- Holds one end of a crawler's front blade, with a ground skid at its foot and the cover's side cheek beside it.
- x rearward from the track's middle, z up from the ground.
- Frame plate: M8 threads at (-612, 268), (-556, 268), (-612, 222), (-556, 228), on its inner face.
- Blade, 4 thick, ends against the bracket along (-650, 340), (-752, 200), (-730, 115).
- Skid, 4 thick and 40 wide, inboard of the bracket: (-888, 98), (-855, 52), (-746, 52), (-701, 120).
- Three round pads carry the cheek, with 12 mm spigots at (-864, 96), (-772, 122), (-692, 312).
- Each side may meet one track's peak push, 2,250 N rearward at the skid.
- Stones, silt, water. 80 a year.

All the joints lie in one upright plane, and the push acts nearly along it. So a flat plate works mostly edge-on, where it is stiff, and needs no folds. I laser cut it from 8 mm 5052, the same alloy as blade and skid, and weld those to it. With the cover off, the unit then comes off with four screws a side.

The worst section is at the first pair of screw holes, where the arm is 81 mm high. The push acts 192 mm below its middle, 431 N m. With both 9 mm holes taken out, bending and thrust add up to about 67 MPa. Unwelded 5052-H32 yields near 190, and the blade's weld ends over 30 mm ahead of the holes.

Twist sets the thickness. The skid's middle lies 22 mm inboard of the plate's, so the push also twists the foot by 50 N m. Between skid and blade some 100 mm of plate carries this, and in 4 mm sheet it would mean about 93 MPa of shear. Beside the welds 5052 yields near 80 in tension, so near 46 in shear. So the plate is 8 mm thick, which brings the shear down to about 23 MPa. Its outer face lies on the frame plate, so the added 4 mm stands inboard. I ask the designers of its neighbours for a blade 4 mm shorter at each end, a skid 36 mm wide that keeps its inner edge in place, and pads with spigots 8 mm long. The M8 screws are 16 mm long, which leaves 8 mm for the frame plate's threads.

The foot follows the skid's sole and front ramp, so the skid has a long edge to weld to. Holes of 12.3 mm take the pads' spigots and place them before welding. All corners have 5 mm radii.

The model, in FreeCAD:

```python
"""Blade bracket. Its foot carries the skid that keeps the cover's cheek off the ground.

Drawn lying flat: x is as in the brief, y is the height above the ground, and z is the plate's thickness.
"""

import FreeCAD as App
import Part
from FreeCAD import Vector

CLEARANCE_HOLE = {3: 3.4, 4: 4.5, 5: 5.5, 6: 6.6, 8: 9, 10: 11, 12: 13.5}
BRACKET_T = 8  # the skid stands inboard of the plate, so the push also twists the foot
BLADE_BOLTS = [(-612, 268), (-556, 268), (-612, 222), (-556, 228)]
CHEEK_SCREWS, CHEEK_PAD = [(-864, 96), (-772, 122), (-692, 312)], (20, 12)  # they tie the cover's cheeks to the blade; the pad and its spigot

outline = [(-856, 50), (-745, 50), (-650, 194), (-542, 215), (-542, 282), (-637, 282), (-637, 350), (-704, 350), (-768, 205), (-790, 140), (-892, 116), (-892, 100)]
wire = Part.makePolygon([Vector(x, y, 0) for x, y in outline + outline[:1]])
bracket = Part.Face(wire).extrude(Vector(0, 0, BRACKET_T))

# the upright edges are the only ones centred at mid-thickness
corners = [e for e in bracket.Edges if abs(e.CenterOfMass.z - BRACKET_T / 2) < 1e-6]
bracket = bracket.makeFillet(5, corners)

holes = [Part.makeCylinder(CLEARANCE_HOLE[8] / 2, BRACKET_T + 2, Vector(x, y, -1)) for x, y in BLADE_BOLTS]
holes += [Part.makeCylinder(CHEEK_PAD[1] / 2 + 0.15, BRACKET_T + 2, Vector(x, y, -1)) for x, y in CHEEK_SCREWS]
bracket = bracket.cut(holes)

result = bracket
Part.show(result)
```
